Inside a robot's forearm a long hollow member turns the wrist about the forearm's axis. This part is its plain middle, between two turned steel ends whose shoulders face each other 666 mm apart; the ends are made to suit it and are joined to it for good. Other shafts run through it and need 29 mm of free bore. Around it, the narrowest place in the forearm is 74 mm across. It carries 178 N·m of torque at the peak, 65 N·m steadily, and up to about 80 N·m of bending, at no more than 46 rpm. It should twist less than 0.3° at the peak. The space is closed and dry. The yearly need is 300.

Twist decides the size, and a large thin tube gives the most stiffness for its mass. I take precision steel tube, 60 × 3 mm. It leaves 7 mm all round in the 74 mm passage, and its 54 mm bore clears the inner shafts easily.

At 178 N·m the shear stress is 178,000 × 30 / 437,500 = 12 MPa. The twist over 666 mm is 178,000 × 666 / (80,000 × 437,500) = 0.0034 rad, or 0.19°. Bending adds about 11 MPa. S355 is far from its limit, and it welds well.

The piece is only sawn to length, 666 mm, with square ends. It has no seats of its own: bearings and keys belong in the turned ends, which are finished true to each other after welding. Welding would pull any seat cut here out of line. It weighs 2.8 kg.

The model, in build123d:

```python
"""Roll tube."""

import math
from build123d import *

ROLL_TUBE_D = 60
ROLL_TUBE_WALL = 3
ROLL_TUBE_X = (-894, -228)


def outline(on, points):
    """A closed sketch through points (u, v); a third number rounds that corner."""
    turning = sum(a[0] * b[1] - a[1] * b[0] for a, b in zip(points, [*points[1:], points[0]]))
    sketch = Face(Wire.make_polygon([p[:2] for p in points[::1 if turning > 0 else -1]]))
    for u, v, radius in (p for p in points if len(p) > 2 and p[2]):
        sketch = sketch.fillet_2d(radius, [min(sketch.vertices(), key=lambda corner: math.dist((corner.X, corner.Y), (u, v)))])
    return on * sketch


def beside(on):
    """The plane of a profile that turns about the z of a face."""
    return Plane(on.origin, x_dir=on.x_dir, z_dir=-on.y_dir)


def spin(profile, on=Plane.XY, mode=Mode.ADD):
    """Revolves a profile (radius, height, corner radius) about the z of a face."""
    revolve(outline(beside(on), profile), Axis(on.origin, on.z_dir), mode=mode)


def sleeve(outside, bore, z0, z1, on=Plane.XY, mode=Mode.ADD):
    spin([(bore / 2, z0), (outside / 2, z0), (outside / 2, z1), (bore / 2, z1)], on, mode)


ROLL_TUBE_L = ROLL_TUBE_X[1] - ROLL_TUBE_X[0]

with BuildPart() as tube:
    sleeve(ROLL_TUBE_D, ROLL_TUBE_D - 2 * ROLL_TUBE_WALL, 0, ROLL_TUBE_L)

result = tube.part
```
